Some 8,000 dispensers a year need a hand-turned cap that joins the piston to the sliding housing, passes on 50 N of push or pull, and unscrews without tools so that the piston can be drawn for cleaning. Measured up from the housing's shoulder, 57 mm across, the housing's two halves form a 54 mm lip up to 2.5 mm, which the cap must hold together, and then, on the front half alone, a full round neck with a 54 × 2.5 mm outside thread and a 46 mm bore up to 12 mm; through a 34.4 mm opening below comes the piston's M27 × 1 calibration screw, threaded from −3.8 to 6.5 mm, adjusted by 1.5 mm either way, with six ribs 27.8 to 27.95 mm across from −11 to −4.2 mm that can brake it. The screw is set from above, under a flush cover 39.7 mm across and 2 mm thick, whose tabs catch beneath the edge of a 24 mm hole 4.5 mm below its underside and which is levered out with a blade; all of it is autoclaved at 121 °C.

Two threads on one axis make this a cap with a sleeve inside it. It is moulded in PP, which bears 121 °C, on two cores that unscrew at their own leads.

The outer thread engages over 9 mm, so 9 / 2.5 = 3.6 turns free the piston; a 1 mm pitch would take nine. Below it a 54.4 mm bore surrounds the lip and keeps both housing halves together, while the rim lands on their shoulder. Forty flutes on the 60.4 mm outside give the hand its grip.

The sleeve carries the M27 × 1 thread and hangs 8 mm below the shoulder, inside the 34.4 mm opening. Its lower bore, about 27.6 mm, squeezes the screw's ribs by 0.1 mm a side and so keeps the calibration.

On top, a 40 mm recess takes the cover flush. The 24 mm hole gives access to the screw, and its lower edge holds the cover's tabs. A groove 1 mm deep under the cover's rim leaves room for the blade.

The model, in CadQuery:

```python
"""Piston holder."""

import cadquery as cq

TOP_THREAD = 54
TOP_LIP = 2.5
TOP_LENGTH = 12
HOLDER_R, HOLDER_H, HOLDER_FLUTES = 30.2, 17, 40
ADJUST_D = 27
ADJUST_THREAD = (-1, 10.5)
COVER_R = 20
COVER_T = 2
COVER_HOLE = 24
BRAKE_R = ADJUST_D / 2 + 0.3
HOLDER_THREAD = (TOP_LIP + 0.5, TOP_LENGTH + 1.5)


ledge, (low, high) = HOLDER_H - COVER_T, ADJUST_THREAD
holder = (
    cq.Workplane("XZ")
    .polyline([
        (TOP_THREAD / 2 + 0.2, 0), (HOLDER_R, 0), (HOLDER_R - 0.7, HOLDER_H), (COVER_R, HOLDER_H),
        (COVER_R, ledge - 1), (COVER_R - 3.7, ledge - 1), (COVER_R - 4.7, ledge),  # room for a blade under the cover's rim
        (COVER_HOLE / 2 + 0.1, ledge), (COVER_HOLE / 2, high), (ADJUST_D / 2, high), (ADJUST_D / 2, low), (BRAKE_R - 0.03, low - 1),
        (BRAKE_R + 0.03, low - 6.2), (BRAKE_R + 0.3, low - 7), (ADJUST_D / 2 + 1.9, low - 7), (ADJUST_D / 2 + 2.2, ledge - 3),
        (COVER_R + 1.7, ledge - 3), (COVER_R + 2.5, HOLDER_H - 2.4),
        (TOP_THREAD / 2 - 1.4, HOLDER_H - 2.4), (TOP_THREAD / 2, HOLDER_THREAD[1]), (TOP_THREAD / 2, HOLDER_THREAD[0]), (TOP_THREAD / 2 + 0.15, TOP_LIP),
    ])
    .close()
    .revolve(360, (0, 0), (0, 1))
    .faces(">Z")
    .edges(cq.selectors.RadiusNthSelector(-1))
    .fillet(2.5)
)

flute = cq.Solid.makeCone(1.05, 1.8, HOLDER_H)
flutes = (
    cq.Workplane("XY", origin=(0, 0, 1.5))
    .polarArray(HOLDER_R + 0.5, 180 / HOLDER_FLUTES, 360, HOLDER_FLUTES)
    .eachpoint(lambda loc: flute.moved(loc), True)
)

result = holder.cut(flutes)
```
